The driven roller at the top of a small litter conveyor turns on an axle that has to be designed; one goes in each boat, ten boats a year. Measured from the roller's middle, two 626 bearings with 6 mm bores sit between 80 and 86 mm to each side. The roller's ends grip the axle with one M4 set screw each, at ±70 mm. To port, a coupling with a 6 mm bore covers the axle from 97 to 105 mm and holds it with an M4 set screw at 101 mm. The motor gives 0.5 N m at 30 rpm and 0.75 N m at its limit. The belt pulls on the roller with about 100 N. Spray and wet litter reach everything. The side plates must come off the axle by hand when the belt is changed.

With 50 N at each end and 13 mm from set screw to bearing, the axle bends with 0.65 N m. At the screw's flat a 6 mm bar still has about 19 mm³, so the stress is 34 MPa. The limit torque adds about 20 MPa of shear toward the coupling. That is easy for 316, which also stands the wet, so the bearings' bore can set the diameter for the whole length.

The bar is faced, chamfered 0.5 mm and ground centreless, so that the bearings slide on by hand. Three flats, each 8 mm long and 0.5 mm deep, lie under the three set screws. They all face the same way and are milled in one setting. They carry the torque, and a screw's burr stays below the round, where it can't jam a bearing on its way off.

The axle is 193 mm long, and its starboard end is flush with the side plate's outer face, 88 mm from the middle. The bearing ends at 86 mm, so it still sits on the full round. With an end at 118 mm, 30 mm of bare axle would turn in the open and carry nothing. It could wind up fishing line, weed or hair, and at the motor's limit it would pull with 250 N.

The model, in FreeCAD:

```python
"""Head axle."""

import FreeCAD as App
import Part
from FreeCAD import Vector

PORT, STARBOARD = -1, 1
SIDES = (PORT, STARBOARD)
ROLLER_L = 154
ROLLER_SCREW = 7
AXLE_D, AXLE_Y, AXLE_FLAT = 6, (-105, 88), 0.5  # flush with the starboard side plate, so that no bare end turns in the open
ROLLER_SCREWS_Y = [side * (ROLLER_L / 2 - ROLLER_SCREW) for side in SIDES]
AXLE_FLATS = [(AXLE_Y[0], AXLE_Y[0] + 8)] + [(y - 4, y + 4) for y in ROLLER_SCREWS_Y]


def cut_flats(shaft, flats, level):
    """Flats for set screws, on +x of the shaft."""
    for start, end in flats:
        shaft = shaft.cut(Part.makeBox(5, 10, end - start, Vector(level, -5, start)))
    return shaft.removeSplitter()


axle = Part.makeCylinder(AXLE_D / 2, AXLE_Y[1] - AXLE_Y[0], Vector(0, 0, AXLE_Y[0]))
axle = axle.makeChamfer(0.5, [e for e in axle.Edges if isinstance(e.Curve, Part.Circle)])
axle = cut_flats(axle, AXLE_FLATS, AXLE_D / 2 - AXLE_FLAT)

result = axle
Part.show(result)
```
